One motor pod of a drone also houses a radio antenna. This piece closes the pod from below and protects the antenna. The origin is the motor's axis at the pod's upper rim, with x outward along the arm and z up, in mm.

Requirements:

- The pod ends at z −19, 42 across outside and 38.6 inside. Its two screw bosses end at z −20.8, at (±10, 0), for 2.2 mm screws.
- The antenna is a strip 9 by 1, 58 long, with a 9 by 4 foot at its lower end. It stands upright at x −2, y 13.5, from z −79.2 to −21.2, for 2.4 and 5.8 GHz.
- When the arm folds, a 12 mm landing strut lies along the plane y = 0, between z −75 and −40. Stay at least 1 clear of it.
- Rain must not collect inside.
- 3,000 a year.

The piece has to let radio waves through, so metal and carbon are out. I mould it in PC-ABS, as a shallow cover with a hollow stalk in one piece. There is then no joint where the stalk would break off.

The cover has a 1.5 mm floor and a short lip that centres it inside the pod. Two raised seats sink the screw heads and meet the pod's bosses.

The stalk reaches 56 mm below the cover, with 1.3 mm walls, except on the side away from the strut. There the wall is up to 2.9 mm thick: the core has to draw up through the cover's lip, so it keeps within a 35.7 mm circle, but the outside runs out to a 41.5 mm one. That side cools last and may bow the stalk outward, away from the strut. Before the mould is cut, the outer circle must shrink to 38.3 mm, which leaves 1.3 mm there too. The stalk tapers from 22 by 13 mm to 16 by 11 mm, which lets the core draw and leaves room for the antenna's foot at the tip. Its inner side stays more than 7 mm from the plane y = 0. The strut takes up 6 mm of that, so the folded arm passes with over 1 mm to spare.

Water drains through two 2 mm holes, one in the cover's middle and one at the tip of the stalk.

The model, in build123d:

```python
"""Right stalk."""

import math
from build123d import *

WALL = 1.5
CLEAR = 2.5
POD_D = 42
POD_DEPTH = 19
POD_FOOT = 24.5
STALK_LENGTH = 56
POD_SCREWS = [(-10, 0), (10, 0)]


def tan(degrees):
    return math.tan(math.radians(degrees))


def outline(corners, plane=Plane.XY, inset=0, radius=0):
    """A face from counter-clockwise corners (x, y) or (x, y, radius), moved inward by inset."""
    flat = [Vector(c[0], c[1]) for c in corners]
    moved = []
    for a, b, c in zip(flat[-1:] + flat, flat, flat[1:] + flat[:1]):
        m, n = (Vector(0, 0, 1).cross(side).normalized() for side in (b - a, c - b))
        moved.append(b + (m + n) * (inset / (1 + m.dot(n))))
    with BuildSketch() as sketch:
        Polygon(*moved, align=None)
        for corner, point in zip(corners, moved):
            if r := corner[2] if len(corner) > 2 else radius:
                fillet(sketch.vertices().sort_by_distance(point)[0], r)
    return plane * sketch.face()


def level(corners, z, inset=0, radius=0):
    return outline(corners, Plane.XY.offset(z), inset, radius)


def oblong(x0, x1, y0, y1):
    return [(x0, y0), (x1, y0), (x1, y1), (x0, y1)]


def centred(width, height, x=0, y=0):
    return oblong(x - width / 2, x + width / 2, y - height / 2, y + height / 2)


def blend(*faces):
    return Solid.make_loft([face.outer_wire() for face in faces], ruled=True)


def peg(d, at, way, length, draft=0):
    """A round pin or hole of diameter d at its start, which narrows along its way."""
    plane = Plane(at, z_dir=way)
    return Solid.make_cone(d / 2, d / 2 - length * tan(draft), length, plane) if draft else Solid.make_cylinder(d / 2, length, plane)


def turned(profile):
    """A body of revolution about z from (radius, z) corners."""
    return Solid.revolve(outline(profile, Plane.XZ), 360, Axis.Z)


Z = Vector(0, 0, 1)
CUT = Mode.SUBTRACT


def stalk(side, wall=0):
    rows = [(-POD_DEPTH, -2, 13.8, 22, 13), (-POD_FOOT - STALK_LENGTH + wall, -3, 14, 16, 11)]
    return blend(*(level(centred(length, width, x, side * y), z, wall, 0.47 * width - wall) for z, x, y, length, width in rows))


stalk_side = 1

with BuildPart() as cover:
    add(turned([(0, -POD_FOOT), (17, -POD_FOOT), (19.3, -POD_FOOT + 1.4), (POD_D / 2 - 0.15, -POD_DEPTH - 0.8), (POD_D / 2 - 0.15, -POD_DEPTH), (19.15, -POD_DEPTH), (19.05, 1.5 - POD_DEPTH), (0, 1.5 - POD_DEPTH)]))
    if stalk_side:
        add(stalk(stalk_side).intersect(peg(POD_D - 0.5, -POD_DEPTH * Z, -Z, 80, 0.6)))
    add(turned([(0, WALL - POD_FOOT), (16.5, WALL - POD_FOOT), (17.8, -21), (18, 2 - POD_DEPTH), (0, 2 - POD_DEPTH)]), mode=CUT)
    if stalk_side:
        add(stalk(stalk_side, 1.3).intersect(peg(35.7, -POD_DEPTH * Z, -Z, 80, 0.6)), mode=CUT)
    for x, y in POD_SCREWS:
        add(peg(7.4, (x, y, 0.5 - POD_FOOT), Z, 3.2, 3))
        add([peg(4.8, (x, y, -POD_FOOT), Z, 2.2, 3), peg(CLEAR, (x, y, -POD_FOOT), Z, 5)], mode=CUT)
    add(peg(2, (0, 0, -POD_FOOT), Z, 3), mode=CUT)  # drain
    if stalk_side:
        add(peg(2, (-7.8, stalk_side * 12.8, -POD_FOOT - STALK_LENGTH), Z, 2), mode=CUT)  # drains the stalk

result = cover.part
```
